- Close the outer end of a gas duct that is drilled in from the rim of a rotating wafer-carrier plate. The duct never needs opening again.
- The plate is graphite with 0.1 mm of SiC. Measured inward from its rim, the hole has a counterbore of 8.5 mm diameter to a depth of 3.5 mm, then an M6 x 1 thread to 17 mm. Beyond that the duct is 5 mm wide.
- A fixed shield stands 3 mm outside the rim, and the plate turns at up to 30 rpm, so nothing may stand out past the rim.
- Hydrogen in the duct is at most 4.5 mbar above the chamber. It mustn't leak out here, because it has to float the wafer discs.
- The plate runs at 1,050 °C, in hydrogen with some ammonia. Dust would spoil the wafers.
- 360 are needed a year.

The gas pushes with only 450 Pa × 28 mm² = 0.013 N, so heat and sealing decide this plug. I make it of graphite, like the plate, so that both grow alike and the thread neither loosens nor splits its hole. It is turned from bar, slotted on a mill and coated with SiC against the hot gases. Its thread and the plate's must be masked for coating and stay bare: 0.1 mm on every flank would take 4 × 0.1 mm = 0.4 mm of diameter from the fit on each part, 0.8 mm in all, and the plug wouldn't screw in. Graphite cement, baked to carbon, seals and locks the thread.

The shank is 11 mm long and ends 2.5 mm short of the end of the tapped length, so the head seats first. Under the head, a relief of 4.6 mm diameter and 2 mm width lets the thread run out and the head sit flat. That leaves 9 mm of thread.

The head is 8 mm across, which leaves 0.25 mm a side for the coats on plug and seat. At 3 mm high it stays 0.5 mm inside the rim before coating. No spanner fits round it there, so a slot 1.5 mm wide and deep takes a screwdriver.

The model, in CadQuery:

```python
"""Duct plug. z = 0 is the underside of the head, 3.5 mm inside the plate's rim; z points outward."""

import cadquery as cq

EDGE = 0.5
PLUG_D, PLUG_L, PLUG_HEAD_D, PLUG_HEAD_H, PLUG_SLOT, RELIEF_D, RELIEF_W = 6, 11, 8, 3, 1.5, 4.6, 2

plug = (
    cq.Workplane("XY", origin=(0, 0, -PLUG_L))
    .circle(PLUG_D / 2)
    .extrude(PLUG_L - RELIEF_W)
    .faces("<Z")
    .edges()
    .chamfer(EDGE)
    .faces(">Z")
    .workplane()
    .circle(RELIEF_D / 2)
    .extrude(RELIEF_W)
    .faces(">Z")
    .workplane()
    .circle(PLUG_HEAD_D / 2)
    .extrude(PLUG_HEAD_H)
    .faces(">Z")
    .workplane()
    .rect(2 * PLUG_HEAD_D, PLUG_SLOT)
    .cutBlind(-PLUG_SLOT)
)

result = plug
```
